Four small lenses travel together inside a zoom lens and need a cell. z is measured forward from the camera flange with the zoom at its wide end, radii from the optical axis, in mm.

- Glass: 13, 14, 15 and 22 across, from the rear; rear seats at z 54.51, 56.49, 57.70 and 60.81. The rearmost needs a clear 12.2.
- Guidance: three cam followers seat at radius 23, z 51.4, at 45, 165 and 285 degrees, on M1.4 screws reaching in to radius 19.1. The surrounding bore is radius 23.9.
- Springs: two, 0.86 N each, push forward at z 59.3, radius 20.5, at 135 and 315 degrees. Their 1.5 rods must pass freely.
- Behind: at the long end, where the cell has moved 10 forward, an iris rises to z 63.2, which is z 53.2 on the cell as drawn at the wide end; its radius is 17.3, with ears to radius 21.8 at 105, 225 and 345 degrees.

Stray light must be absorbed. We need 30,000 a year.

Lens seats in steps that widen towards the front can be formed by one core, so the four lenses drop in from one side and stay coaxial. Each bore has 0.06 mm of room a side for centring and adhesive. A 1 mm lip behind the last lens ends at z 53.5, just clear of the iris.

The followers sit 8 mm behind the spring face, where the iris comes up. A 1.3 mm plate of 23.3 mm radius therefore takes the springs, and three legs reach back from it to the followers. They stand between the iris's ears and outside its disc. Holes of 1.9 mm let the spring rods slide through.

The cell is moulded in black PBT-GF30 for stiffness. The legs are 3.2 mm wide at the root and drafted, which leaves only about 0.86 mm of plastic beside each screw hole. These holes are drilled in a jig, because they lie across the mould's opening.

The part in FreeCAD (millimetres):

```python
"""Variator cell."""

from math import copysign, cos, radians, sin, sqrt, tan

import FreeCAD as App
import Part
from FreeCAD import Vector

PILOT = 1.2
THIRDS = (0, 120, 240)
DRAFT = 1  # degrees, on the lens seats and the legs
CAMS = {"variator": (45, 51.4, 10)}  # follower's angle, z at the wide end, stroke
SEAT_R = 23
BIAS_R = 20.5
BIAS_ANGLES = (135, 315)
GLASS = {
    "Variator asphere": (22, 64.75, (0.9,), (68.0, 9.4), ((1.851, 40.1),), 14),
    "Variator concave lens": (15, 59.15, (0.7,), (-18.7, 28.4), ((1.883, 40.8),), 13),
    "Variator convex lens": (14, 58.3, (2.8,), (22.4, -21.8), ((1.923, 20.9),), 13),
    "Variator meniscus": (13, 54.4, (0.7,), (-11.6, -23.3), ((1.911, 35.3),), 12.2),
}
ASPHERES = {  # moulded glass: the terms in r^4, r^6 and r^8 that add to the sphere's sag, for the front and the rear face
    "Variator asphere": ((2.15e-5, -2.1e-7, 1.54e-9), (-2.01e-5, -1.75e-7, -3.54e-9)),
}
VARIATOR_Z = 59.3
VARIATOR_R = 23.3
LEG_DEPTH = 4.8
ROD_D = 1.5


def polar(r, angle, z=0):
    return Vector(r * cos(radians(angle)), r * sin(radians(angle)), z)


def face(name, side, r):
    """The point at r on a glass's front (0) or rear (-1) face."""
    _, vertex, thicknesses, radii, _, _ = GLASS[name]
    terms = ASPHERES[name][side] if name in ASPHERES else ()
    sag = radii[side] - copysign(sqrt(radii[side] ** 2 - r**2), radii[side]) + sum(a * r ** (4 + 2 * k) for k, a in enumerate(terms))
    return r, vertex + side * sum(thicknesses) - sag


def land(name):
    """The z of the flat on which a glass lies."""
    return face(name, -1, GLASS[name][5] / 2)[1]


def seats(top, lip=1):
    """A cell's bore from front to rear: a step for each glass, with room to centre it and for adhesive, and a lip behind."""
    names = list(reversed(GLASS))
    points = [(GLASS[names[0]][5] / 2, land(names[0]) - lip), (GLASS[names[0]][5] / 2, land(names[0]))]
    for name, end in zip(names, [*map(land, names[1:]), top]):
        r = GLASS[name][0] / 2 + 0.06
        points += [(r, land(name)), (r + (end - land(name)) * tan(radians(DRAFT)), end)]
    return points[::-1]


drilled = True

bore, (angle, z, _) = seats(64), CAMS["variator"]
profile = [(7.7, bore[-1][1]), (8.9, VARIATOR_Z), (VARIATOR_R, VARIATOR_Z), (VARIATOR_R, VARIATOR_Z + 1.3), (12.3, VARIATOR_Z + 1.3), (12.2, bore[0][1]), *bore]
wire = Part.makePolygon([Vector(x, 0, y) for x, y in profile + profile[:1]])
cell = Part.Face(wire).revolve(Vector(0, 0, 0), Vector(0, 0, 1), 360)

# legs for the followers
height = VARIATOR_Z - (z - 1.6)
inset = height * tan(radians(DRAFT))
inner, outer = SEAT_R + 0.09 - LEG_DEPTH, SEAT_R + 0.09
leg = Part.makeWedge(
    inner, 0, -1.6, -1.6 + inset, inner + inset,
    outer, height, 1.6, 1.6 - inset, outer - inset,
)
leg = leg.rotated(Vector(0, 0, 0), Vector(1, 0, 0), -90).translated(Vector(0, 0, VARIATOR_Z))
legs = [leg.rotated(Vector(0, 0, 0), Vector(0, 0, 1), angle + a) for a in THIRDS]
cell = cell.multiFuse(legs)

# the springs' rods pass freely
for a in BIAS_ANGLES:
    cell = cell.cut(Part.makeCylinder(ROD_D / 2 + 0.2, 4, polar(BIAS_R, a, VARIATOR_Z - 2)))

if drilled:
    for a in THIRDS:
        cell = cell.cut(Part.makeCylinder(PILOT / 2, LEG_DEPTH + 0.5, polar(SEAT_R, angle + a, z), polar(-1, angle + a)))

result = cell
Part.show(result)
```
